Two of these carry the arm with the cups that peel the first sheet off a stack, and each bears about 0.6 kN hung 55 mm to one side of its centreline. It stands on top of the arm, a 50 mm square tube whose 6 mm corners leave 38 mm of the top flat, and from there two 20 mm hinge sleeves, 82 mm long, cross it on its centreline at heights of 86 and 156 mm. Levers and links swing on both sides, 84 mm apart inside, and a 12 mm cross bar between the links comes as near as 30 mm to the centreline as the links turn; 240 are needed a year.

The offset load tries to tip the post: 600 N x 55 mm = 33 N m, which the two hinges, 70 mm apart, take as a pair of 470 N forces. That is little for any tube, so the arm's width decides the section. A 50 x 50 x 3 box in S235 stands flush with the arm's sides and can be welded all round. Its two side walls rest on the flat and take fillets; the front and back walls stand over the arm's rounded corners, 0.8 mm clear at their inner faces and 6 mm at their outer ones, and these two grooves are filled with weld.

Its sides stay 17 mm inside the levers, and its front face 5 mm from the cross bar at its nearest.

The post is sawn to 170 mm, 14 mm above the upper hinge's centre, so 3.9 mm of wall closes the hole at the top. Both 20.2 mm holes go through both walls in one drilling, which keeps the sleeves square to the post until they are welded.

CAD program (CadQuery, mm):

```python
"""Peel post. Heights count from the cup lips: the arm's top, on which the post stands, is at z = 159."""

import cadquery as cq

BEAM_Z = 215
ARM = 50
ARM_WALL = 3
SEPARATOR_Y = 795
ARM_Z = BEAM_Z - ARM
HOLDER_T = 6
HOLDER_Z = ARM_Z - HOLDER_T
POST_PIN = (SEPARATOR_Y, 315)
GUIDE_PINS = ((670, 205), (SEPARATOR_Y, 245))  # y and z of a guide link's pins; the second is the post's lower hinge
PEEL_POST_TOP = 329
HINGE_SLEEVE = 20


def rounded_bar(w, h, r, length):
    return cq.Workplane("XY", origin=(0, 0, HOLDER_Z)).rect(w, h).extrude(length).edges("|Z").fillet(r)


def box_section(w, h, wall, length):
    bore = rounded_bar(w - 2 * wall, h - 2 * wall, wall, length)
    return rounded_bar(w, h, 2 * wall, length).cut(bore)


PEEL_POST_HOLES = [(0, z) for _, z in (POST_PIN, GUIDE_PINS[1])]

holes = (
    cq.Workplane("YZ")
    .pushPoints(PEEL_POST_HOLES)
    .circle((HINGE_SLEEVE + 0.2) / 2)
    .extrude(ARM / 2, both=True)
)

result = box_section(ARM, ARM, ARM_WALL, PEEL_POST_TOP - HOLDER_Z).cut(holes)
```
